- Long side member of a table frame, joining a front and a rear leg. Two per table, 240 a year.
- Datum: midway between the legs, at the middle of their mortises. The tabletop's underside is 62 mm above.
- Legs: 694 mm apart. Mortises 74 x 10 mm, round-ended, 29 mm deep; their middle is 37 mm inside the leg's outer face and 17 mm from its inner face.
- Outside: a 25 mm thick rail for the leaf's support, which must stay behind the leg's outer face. Its pilots are at x = -290 and -50, z = -8 and 32, for 4 x 40 mm screws that enter it 20 mm.
- Inside: a drawer runner (z = -62 to -40) and a kicker (z = 46 to 62). Their screws arrive at x = -240, 0 and 240 and enter 15 mm. Leave at least 5 mm to the leg's inner face for a guide.
- Load: 180 N downward, 196 mm outboard, at mid-length.
- Hidden when the leaf hangs.

Hidden work does not need show timber, so this is pine, 20 mm thick. That sets the support rail 2 mm behind the leg's face and leaves 7 mm inside for the guide. The height, 124 mm, spans from the kicker's top to the runner's underside.

The board is sawn, then stood on end and tenoned on the router. The tenons are 28 mm long and rounded to fill the mortises, with 0.1 mm all round for glue.

The load twists the apron by 180 x 196 = 35 Nm, half to each end. If the tenons took it alone they would see about 8 MPa of torsional shear, near pine's limit. The kicker will share some of that, but this joint needs a proof load.

Four countersunk holes pass the rail's screws from inside. The six pilots are 15 mm deep and stop 5 mm short of the outer face. All are drilled in a jig.

CAD program (CadQuery, mm):

```python
"""Side apron."""

import cadquery as cq

HEIGHT = 725
TOP_T = 18
UNDER = HEIGHT - TOP_T
LEG = 54
LEG_Y = 374
UPPER_T, OPENING, LOWER_T = 16, 86, 22
APRON_H = UPPER_T + OPENING + LOWER_T
SIDE_SPAN = 2 * LEG_Y - LEG
APRON_T = 20
APRON_Z = UNDER - APRON_H / 2
MORTISE_W = 10
TENON_L = 28
GLUE = 0.1
APRON_TENON = 74
KNUCKLE_H = 120
KNUCKLE_Z = UNDER - KNUCKLE_H / 2
KNUCKLE_SCREWS = [(x, z) for x in (-290, -50) for z in (-10, 30)]
STRIP_SCREWS = (-240, 0, 240)
CLEAR_D = 4.5
SINK_D = 8
PILOT_D = 2.8
PILOT_DEEP = 15


def tenons(span, height):
    """Upright tenons for both ends of a rail that lies along x."""
    return (
        cq.Workplane("YZ")
        .slot2D(height - 2 * GLUE, MORTISE_W - 2 * GLUE, 90)
        .extrude(span / 2 + TENON_L, both=True)
    )


KICKER_Z, RUNNER_Z = (APRON_H - UPPER_T) / 2, (LOWER_T - APRON_H) / 2
SIDE_APRON_PILOTS = [(x, z) for x in STRIP_SCREWS for z in (RUNNER_Z, KICKER_Z)]
SIDE_APRON_HOLES = [(x, z + KNUCKLE_Z - APRON_Z) for x, z in KNUCKLE_SCREWS]

result = (
    cq.Workplane("XY")
    .box(SIDE_SPAN, APRON_T, APRON_H)
    .union(tenons(SIDE_SPAN, APRON_TENON))
    .copyWorkplane(cq.Workplane("XZ", origin=(0, -APRON_T / 2, 0)))
    .pushPoints(SIDE_APRON_HOLES)
    .cskHole(CLEAR_D, SINK_D, 90)
    .pushPoints(SIDE_APRON_PILOTS)
    .hole(PILOT_D, PILOT_DEEP)
)
```
